Eleven cables rise through a hole in a steel plate that turns with a vehicle's steering. This part keeps them off the hole's edges.

Requirements, from the hole's axis and the plate's top face:
- Plate 10 mm thick, hole 76 mm, four M4 threads at radius 44, at 45° and every 90° on.
- Cables of 3.5 to 7 mm. A plug of 34 × 16 mm must pass beside cables already in place.
- Cables also run flat against the plate's underside, so nothing may hang below it.
- A 2 mm sheet-metal strip shares two of the four screws and needs a flat seat on top.
- The ring round it has a 140 mm bore.
- The cables twist through 140° each way; damp and dust get in.
- 300 a year.

What matters here is a smooth, soft edge at both ends of the hole. Acetal slides well against cable jackets and does not rust. At 300 a year, turning it from tube needs no mould.

A 75.8 mm sleeve drops into the 76 mm hole and ends flush with the plate's underside. Its bore is 68 mm, which passes the 34 × 16 mm plug with room for the other cables. The wall is 3.9 mm, and both inner edges carry a 3 mm radius, so nearly the whole wall goes into the rounding.

On top, a flange of 98 mm and 4 mm thickness takes the four screws in 4.5 mm holes. Its flat face is also the seat for the strip.

The model, in build123d:

```python
"""Cable guard."""

import math
from build123d import *

PLATE_T = 10
LEAD = 0.5  # lead-in chamfer
CLEAR = {3: 3.4, 4: 4.5, 5: 5.5, 6: 6.6, 8: 9}
PLATE_BORE = 76
GUARD_BORE, GUARD_D, GUARD_T, GUARD_R, GUARD_SCREWS = 68, 98, 4, 44, 4
DOWN = (Align.CENTER, Align.CENTER, Align.MAX)


def polar(r, angle):
    return r * math.cos(math.radians(angle)), r * math.sin(math.radians(angle))


def spaced(r, count, first=0):
    return [polar(r, first + 360 * k / count) for k in range(count)]


def C(size):
    return "chamfer", size


def R(size):
    return "round", size


def corners(points):
    """A closed outline as (x, y, radius of the arc that arrives there; + turns left), from points that may carry C() or R()."""
    out = []
    for before, point, after in zip([points[-1], *points], points, [*points[1:], points[0]]):
        if len(point) == 2:
            out.append((*point, 0))
            continue
        at, (kind, size) = Vector(*point[:2]), point[2]
        back, on = ((Vector(*p[:2]) - at).normalized() for p in (before, after))
        leg = size if kind == "chamfer" else size / math.tan(math.radians(back.get_angle(on)) / 2)
        a, b = at + back * leg, at + on * leg
        out += [(a.X, a.Y, 0), (b.X, b.Y, 0 if kind == "chamfer" else math.copysign(size, on.cross(back).Z))]
    return out


def outline(points, plane=Plane.XZ):
    path = corners(points)
    with BuildSketch(plane) as sketch:
        with BuildLine():
            for a, b in zip([path[-1], *path], path):
                if b[2]:
                    RadiusArc(a[:2], b[:2], -b[2])
                elif math.dist(a[:2], b[:2]) > 1e-6:
                    Line(a[:2], b[:2])
        make_face()
    return sketch.sketch


def hole(d, depth, lead=0):
    """A hole down from the present locations."""
    Cylinder(d / 2, depth, align=DOWN, mode=Mode.SUBTRACT)
    if lead:
        Cone(d / 2, d / 2 + lead, lead, align=DOWN, mode=Mode.SUBTRACT)


def on(points, z, flip=False):
    """Locations on a level face; flip for one that looks down."""
    return Locations(*[Pos(x, y, z) * Rot(180 * flip, 0, 0) for x, y in points])


GUARD_AT = spaced(GUARD_R, GUARD_SCREWS, 180 / GUARD_SCREWS)
GUARD_PROFILE = [(GUARD_BORE / 2, -PLATE_T, R(3)), (PLATE_BORE / 2 - 0.1, -PLATE_T, C(LEAD)), (PLATE_BORE / 2 - 0.1, 0), (GUARD_D / 2, 0), (GUARD_D / 2, GUARD_T, C(LEAD)), (GUARD_BORE / 2, GUARD_T, R(3))]

with BuildPart() as guard:
    revolve(outline(GUARD_PROFILE), Axis.Z)
    with on(GUARD_AT, GUARD_T):
        hole(CLEAR[4], GUARD_T)

result = guard.part
```
